The port half of a boat's hinged canopy is a curved shell, open at its after end. This part finishes that end.

Datum: the canopy's lengthwise axis, at the shell's after edge. The shell is 4 mm ASA, 630 mm in outside radius. A joining strap, 3 mm thick, follows its inner face at 626 mm radius and sticks out 15 mm past the edge, from near the crown to 79 degrees down; the part is to be bonded over it. The starboard half meets it at the crown and needs a few millimetres of gap. The deck lies 100 mm above the axis, and a hatch lid on it reaches 111.7 mm; the closed canopy must clear that lid.

Crew will grab this edge, so it should be stiff and have no sharp rim. Sun may heat it to 70 °C. It may extend up to 80 mm aft. Twenty a year.

The shell is ASA, so I form this from ASA too; the joint then stays unstressed at 70 °C. Thermoforming suits a double-curved part at 20 a year.

From the seam the 4 mm wall runs aft with 3 degrees of draft, turns over a 24 mm shoulder and becomes a nearly flat face down to an opening of 587 mm radius. That face, some 44 mm deep, stiffens what would otherwise be a bare edge, and the shoulder is kind to hands. The rim of the opening would not be if its edges were square, as fingers will close round them, so all three are rounded to 1 mm after trimming. The whole part is 48 mm long.

Draft would make the wall pinch the strap, so I start 0.8 mm large. The inner radius is 626.8 mm at the seam and comes down to 626 just where the strap ends, which leaves a thin wedge for adhesive.

The foot is trimmed at 116 mm above the axis, 4 mm over the hatch lid. At the crown it stops 2 mm from the middle.

The model, in FreeCAD:

```python
"""Port stern arch."""

import math

import FreeCAD as App
import Part
from FreeCAD import Vector


def tan(a):
    return math.tan(math.radians(a))


DECK_Z = 320
ARCH_R, ARCH_Z, SKIN, FOOT_Z = 630, DECK_Z - 100, 4, DECK_Z + 16
CROWN_GAP = 2
TAIL = 15
ARCH_DRAFT = 3
SEAM_R = ARCH_R + TAIL * tan(ARCH_DRAFT)
STERN_L, STERN_EDGE, STERN_OPENING = 48, 24, 587
STERN_RIM_R = 1  # on the edges of the opening, round which fingers close
BOW_L = 161


def stern_body(inset, lip=0):
    """The stern arch along y from the seam: a round shoulder, a face that leans 4 degrees, and the lip of the opening."""
    r, rim, face = SEAM_R - inset, STERN_OPENING + SKIN - inset, STERN_L - 1 - inset
    height = face - (r - rim) * tan(4)
    foot = Vector(r + lip * tan(ARCH_DRAFT), -lip, 0)
    knee = Vector(r - height * tan(ARCH_DRAFT), height, 0)
    brink = Vector(rim, face, 0)

    # The round shoulder, tangent to both sides of the knee
    radius = STERN_EDGE - inset
    down = (foot - knee).normalize()
    inward = (brink - knee).normalize()
    bisector = (down + inward).normalize()
    half = down.getAngle(inward) / 2
    start = knee + down * (radius / math.tan(half))
    end = knee + inward * (radius / math.tan(half))
    middle = knee + bisector * (radius / math.sin(half) - radius)
    shoulder = Part.Arc(start, middle, end).toShape()

    sides = Part.makePolygon([
        end,
        brink,
        Vector(rim - (inset + 1 + lip) * tan(3), STERN_L + lip, 0),
        Vector(0, STERN_L + lip, 0),
        Vector(0, -lip, 0),
        foot,
        start,
    ])
    profile = Part.Face(Part.Wire(sides.Edges + [shoulder]))
    return profile.revolve(Vector(0, 0, 0), Vector(0, 1, 0), 360)


def arch_cap(body):
    cap = Part.makeBox(SEAM_R, BOW_L, SEAM_R, Vector(CROWN_GAP, 0, FOOT_Z - ARCH_Z))
    return cap.common(body(0)).cut(body(SKIN, 5)).Solids[0]


arch = arch_cap(stern_body)
# The rim's three outward edges; the root of its lip, at the full SKIN from the opening, stays as it is
rim_edges = [e for e in arch.Edges
             if isinstance(e.Curve, Part.Circle) and abs(e.Curve.Radius - STERN_OPENING) < SKIN - 0.01]
arch = arch.makeFillet(STERN_RIM_R, rim_edges)

result = arch
Part.show(result)
```
